An open toothed belt pulls a carriage; both its ends lie in a toothed jaw under the carriage. This part keeps the teeth in their grooves. 600 a year.

Position s runs along the belt from the jaw's middle, h is height above the rails' bed.
- Belt: 15 mm wide, h 3.5 to 18.5. Each end fills 30 mm of the jaw, from s 0 outward.
- Beside the belt the jaw has a flat land, s ±12, h 20 to 26.5, with M3 threads at s ±6, h 23. The belt's back stands 0.15 mm proud of it.
- Pull on a belt end: up to 220 N, taken by the teeth.
- Room: 6 mm in front of the land; 70 mm along s up to h 22, and 32 mm above that. A fixed cover starts at h 30.5.
- Dry indoor air.

The teeth carry the pull, so this part only has to stop them climbing out. A flat plate screwed to the land does that: it squeezes the belt by the 0.15 mm that it stands proud, and nothing needs adjusting.

It is laser-cut from 3 mm S355, tumbled and zinc-plated. The lower strip is 60 mm long and covers h 3 to 20, so all twenty teeth and the belt's full width lie behind it. It hangs from its screws on one side only, which is why it is 3 mm thick.

A 24 mm wide tab rises to h 28 and carries two 3.4 mm holes at h 23, above the belt's edge. The tab ends 2.5 mm under the cover. With button heads of 1.65 mm the stack is 4.65 mm deep, inside the 6 mm.

CAD program (build123d, mm):

```python
"""Belt plate."""

import math
from functools import cache
from build123d import *

UP = (0, 0, 1)
RIGHT = (1, 0, 0)
REAR = (0, 1, 0)
FRONT = (0, -1, 0)
SIDES = (-1, 1)
CUT = Mode.SUBTRACT
CLEAR = {3: 3.4, 4: 4.5, 5: 5.5, 6: 6.6, 8: 9}
BRACKET_SHEET = 3
SADDLE_H = 27
BELT_PITCH = 3
BELT_BACK = 0.8
TEETH = 20
PITCH_R = TEETH * BELT_PITCH / (2 * math.pi)
JAW_L = 60
JAW_H = 3
JAW_LAND, JAW_LAND_H, BELT_SQUEEZE = 24, (20, 26.5), 0.15  # screwed down on a land beside the belt, the belt plate squeezes both ends so much
BELT_PLATE_W = PITCH_R + BELT_BACK - BELT_SQUEEZE
BELT_PLATE_SCREWS = [(s * JAW_LAND / 4, BELT_PLATE_W, 23) for s in SIDES]


def span(size, middle=0):
    return middle - size / 2, middle + size / 2


def spots(points, out):
    """Locations on a face whose outward normal is out."""
    return [Plane(Vector(p), x_dir=REAR if abs(Vector(out).X) > 0.9 else RIGHT, z_dir=out).location for p in points]


def block(xs, ys, zs, mode=Mode.ADD, r=0, along=2):
    """A block between three pairs of planes; r rounds its edges along x (0), y (1) or z (2)."""
    size, middle = [abs(b - a) for a, b in (xs, ys, zs)], [(a + b) / 2 for a, b in (xs, ys, zs)]
    with BuildSketch((Plane.YZ, Plane.ZX, Plane.XY)[along]) as outline:
        u, v = size[(along + 1) % 3], size[(along + 2) % 3]
        RectangleRounded(u, v, r) if r else Rectangle(u, v)
    middle[along] -= size[along] / 2
    extrude(Pos(*middle) * outline.sketch, amount=size[along], dir=(RIGHT, REAR, UP)[along], mode=mode)


def drill(points, out, d, depth):
    with Locations(*spots(points, out)):
        Cylinder(d / 2, depth, align=(Align.CENTER, Align.CENTER, Align.MAX), mode=CUT)


@cache
def make_belt_plate():
    with BuildPart() as plate:
        for length, top in ((JAW_L, JAW_LAND_H[0]), (JAW_LAND, SADDLE_H + 1)):
            block(span(length), (BELT_PLATE_W, BELT_PLATE_W + BRACKET_SHEET), (JAW_H, top), r=2, along=1)
        drill(BELT_PLATE_SCREWS, FRONT, CLEAR[3], BRACKET_SHEET)
    return plate.part


result = make_belt_plate()
```
